- One of a pair of arms that raise the rear of a lifting beam in a truck's fork.
- Root: fixed to a pivot tube of 110 diameter, which turns it.
- Tip: carries a pin of 50, parallel to the tube and 200 from its axis. A roller of 100 diameter runs on the pin beside the arm, under a flat track.
- Motion: the arm swings from 13° to 46° above level, and is loaded from 22° on.
- Load: up to 75 kN straight down on the tip.
- Room: 42 mm of width between the roller and a beam rib. The tip must stay below the roller's track.
- 48 a year. Greased, damp at times.

The arm is a lever in bending, deepest at the tube. It is a flat link cut from 25 mm S355: a round of 148 at the root, one of 84 at the tip, and straight tangents between them.

The worst loaded position is at 22°, where the load acts most squarely. Beside the tube the moment is 75 × cos 22° × 0.145 m = 10.1 kN m. The link is 132 deep there, so the stress is 10.1 kN m / 72.6 cm³ = 139 MPa.

The root hole is 110.4, which slips over the tube for welding and leaves a ring of 19 mm. The tip's 84 stays 8 mm below the track and leaves 17 mm round the pin. The pin's bore is reamed in line with the other arm's after welding, because the weld moves both. One edge of the bore is chamfered by 1.

The part in CadQuery (millimetres):

```python
"""Lift arm."""

import math
import cadquery as cq

HEAVY = 25
WELD_PLAY = 0.4  # in a slot or hole that takes a piece to be welded
LEAD_IN = 1
PIVOT_TUBE_D = 110
ARM_L = 200
ARM_BOSS = 148
ARM_TIP = 84
PIN_D = 50


def link_outline(root_d, tip_d, length):
    """Two rounds and their tangents, along +X."""
    lean = math.asin((root_d - tip_d) / 2 / length)
    x, y = math.sin(lean) / 2, math.cos(lean) / 2
    return (
        cq.Workplane("XY")
        .moveTo(root_d * x, -root_d * y)
        .lineTo(length + tip_d * x, -tip_d * y)
        .threePointArc((length + tip_d / 2, 0), (length + tip_d * x, tip_d * y))
        .lineTo(root_d * x, root_d * y)
        .threePointArc((-root_d / 2, 0), (root_d * x, -root_d * y))
        .close()
    )


tip_d = ARM_TIP
length = ARM_L

plate = (
    link_outline(ARM_BOSS, tip_d, length)
    .moveTo(0, 0)
    .circle((PIVOT_TUBE_D + WELD_PLAY) / 2)
    .moveTo(length, 0)
    .circle(PIN_D / 2)
    .extrude(HEAVY / 2, both=True)
)
plate = (
    plate.faces(">Z")
    .edges("%CIRCLE")
    .edges(cq.selectors.RadiusNthSelector(0))
    .chamfer(LEAD_IN)
)

result = plate
```
